On top of a waterjet head, a post holds the body of a rotary water joint still while the tube below it turns. This part is the removable front half of the post's clamp.
- Joint body: a plain barrel of 31.75 mm diameter on an upright axis. The barrel runs from 24 mm below the post's top to 3.5 mm above it.
- Post: its half of the seat is 53 mm wide and 15 mm high, and ends in a flat face through the barrel's axis. Two M6 threads enter that face 21 mm either side of the axis, 7.5 mm below the top.
- Seal drag tries to turn the body with about 4 N m, an estimate still to be tested.
- The joint is changed at the machine and comes out toward the front.
- Water and garnet mist.
- Quantity: 200 a year.

The joint has to come out forward, so the clamp is a separate half that two screws release. It is a plain block of 6061-T6, 53 x 19.5 x 15 mm, milled to match the post's half in width and height.

The bore is 31.75 mm, like the barrel. The block's rear face stops 0.5 mm short of the post, so the screws squeeze the barrel before the two halves can meet.

The grip needed is small. Drag of 4 N m at a radius of 15.9 mm is 4 / 0.0159 = 252 N. With friction of 0.15 on both halves that takes 252 / (2 x 0.15) = 840 N, or 420 N per M6 screw.

The screws pass through 6.6 mm holes from the front, where a key reaches them. In front of the barrel the block is 4.1 mm thick.

The part in FreeCAD (millimetres):

```python
"""Swivel clamp. Its origin is on the barrel's axis, 15 mm below the post's top; Z runs up and Y to the front."""

import FreeCAD as App
import Part
from FreeCAD import Vector

CLEAR = {3: 3.4, 4: 4.5, 5: 5.5, 6: 6.6}
POST_W = 53
CLAMP_H, CLAMP_FRONT, CLAMP_GAP, CLAMP_SCREW_X = 15, 20, 0.5, 21
INLET_D = 31.75
FRONT = App.Rotation(Vector(1, 0, 0), -90)


def up(z):
    return App.Placement(Vector(0, 0, z), App.Rotation())


def bore(shape, places, d, depth):
    """Holes that go down from each place."""
    hole = Part.makeCylinder(d / 2, depth, Vector(0, 0, -depth))
    return shape.cut([hole.transformed(place.toMatrix()) for place in places])


def clamp_screws(y, z):
    """On the face y of a clamp half that stands on z."""
    return [App.Placement(Vector(i * CLAMP_SCREW_X, y, z + CLAMP_H / 2), FRONT) for i in (-1, 1)]


clamp = Part.makeBox(POST_W, CLAMP_FRONT - CLAMP_GAP, CLAMP_H, Vector(-POST_W / 2, CLAMP_GAP, 0))
clamp = bore(clamp, [up(CLAMP_H)], INLET_D, CLAMP_H)
clamp = bore(clamp, clamp_screws(CLAMP_FRONT, 0), CLEAR[6], CLAMP_FRONT)

result = clamp
Part.show(result)
```
